Two wrist axes of our palletizing robot are driven by motors behind the elbow, and each needs a long shaft through the forearm. You design its middle length. A steel end piece goes on at each end, with a spigot 20 mm long that will be turned to suit your part; their shoulders are 919 mm apart. The finished shaft is held at two places 1,016 mm apart.

It passes through a cored way whose narrowest stretch is 42 mm across, and it must not touch. Peak torque is 26 N m, reversing. Top speed is 3,950 rpm, and the shaft must stay well below its whirling speed. The forearm is closed and dry. Quantity: 2,000 a year.

Speed decides this part. Torque is nothing: 26 N m twists a tube of 32 x 1.5 mm at 12 MPa.

Whirling depends on stiffness against weight, so the metal belongs at the outside. Held at 1,016 mm with both ends free to tilt, this tube whirls at about 5,000 rpm, a quarter above its top speed. A solid bar of the same 32 mm would whirl near 3,700 rpm, below the speed it has to run at. A larger tube would be better still, but 32 leaves 5 mm all round in the narrowest part of a cored way, which is never quite straight.

I take precision steel tube of S355, because its even wall keeps the balance close from the start and it welds well to the end pieces. It is sawn square to 919 mm and has no other features. The welded shaft is balanced as a whole at the end.

The model, in build123d:

```python
"""Shaft tube. z runs along the shaft toward the wrist and counts from the elbow's axis, so the tube lies from -130 to 789."""

from collections import namedtuple
from functools import cache
from types import SimpleNamespace as Sizes
from build123d import *

def Turned(outside, inside=(), start=0, edge=0.5, grooves=(), threads=()):
    """A turned piece: steps (diameter, z at which the step ends), grooves (diameter, root, from, to) and threads (diameter, pitch, from, to)."""
    return Sizes(outside=outside, inside=inside, start=start, edge=edge, grooves=grooves, threads=threads, end=outside[-1][1])


def clip_groove(clip, z, way=1):
    """The groove of a circlip that bears at z, and lies on the side way of it."""
    return clip.d, clip.root, *sorted((z, z + way * (clip.thick + 0.1)))


SLIP = 0.04
GRIPPED = 0.025  # off a bearing's housing of aluminium (N6), which is warmed to take it and stays tight to 80 C; those bearings have C4 clearance
GROOVE = 3.2
Clip = namedtuple("Clip", "d root thick back")  # DIN 471 on a shaft, DIN 472 in a bore
CLIPS = {"Pinion circlip": Clip(16, 15.2, 1, 19.6), "Shaft circlip": Clip(17, 16.2, 1, 20.8), "Tube circlip": Clip(32, 30.3, 1.5, 37.5), "Bore circlip": Clip(35, 37, 1.5, 30.2)}
SPLINE = Sizes(module=0.8, teeth=19, d=16.8, length=24, neck=12.8, run_out=14, pilot=0)
Bolts = namedtuple("Bolts", "circle count size first", defaults=[0])
PLUG = Sizes(thread=(20, 1.5), depth=7, d=26, rise=18, reach=48)
WRIST_MOTOR = Sizes(square=110, across=148, pilot=95, spigot=4, flange=12, bolts=Bolts(130, 4, 8, 45), body=108, barrel=102, cap=70, levels=(-128, -200, -215), stator=(94, 56), shaft=25, spline=SPLINE, socket=38, bearing=(47, 12), plugs=((-20, -164, PLUG), (20, -164, PLUG)), kg=8, rated=9.5, peak=26)
CENTRE_SEAL = (19, 35, 7)
ARM_REAR = -175
ARM_FRONT = 810
ARM_D = 252
CENTRE_BEARING = (809, 819)  # from and to of another shaft's bearing, in the plate at the forearm's front end
WRIST_PLATE = Turned([(192, ARM_FRONT - 5), (204 - 4 * SLIP, ARM_FRONT), (ARM_D, 830), (216 - SLIP, 838)], [(WRIST_MOTOR.pilot, ARM_FRONT - 6), (35 - GRIPPED, CENTRE_BEARING[1]), (30, 822), (CENTRE_SEAL[1], 830.5), (42 + SLIP / 4, 838)], start=ARM_FRONT - 11, edge=0.8, grooves=[(216, 216 - GROOVE, 832.5, 835.5), clip_groove(CLIPS["Bore circlip"], CENTRE_BEARING[0], -1)])
SHAFT_TUBE = Sizes(d=32, wall=1.5, start=ARM_REAR + 45, end=WRIST_PLATE.start - 10)


def disc(d, z0, z1, points=((0, 0),), plane=Plane.XY, mode=Mode.ADD):
    with BuildSketch(plane.offset(z0)) as sketch:
        with Locations(*points):
            Circle(d / 2)
    extrude(sketch.sketch, z1 - z0, dir=plane.z_dir, mode=mode)


def pierce(d, z0, z1, points=((0, 0),), plane=Plane.XY):
    disc(d, z0, z1, points, plane, Mode.SUBTRACT)


@cache
def make_shaft_tube():
    with BuildPart() as tube:
        disc(SHAFT_TUBE.d, SHAFT_TUBE.start, SHAFT_TUBE.end)
        pierce(SHAFT_TUBE.d - 2 * SHAFT_TUBE.wall, SHAFT_TUBE.start, SHAFT_TUBE.end)
    return tube.part


result = make_shaft_tube()
```
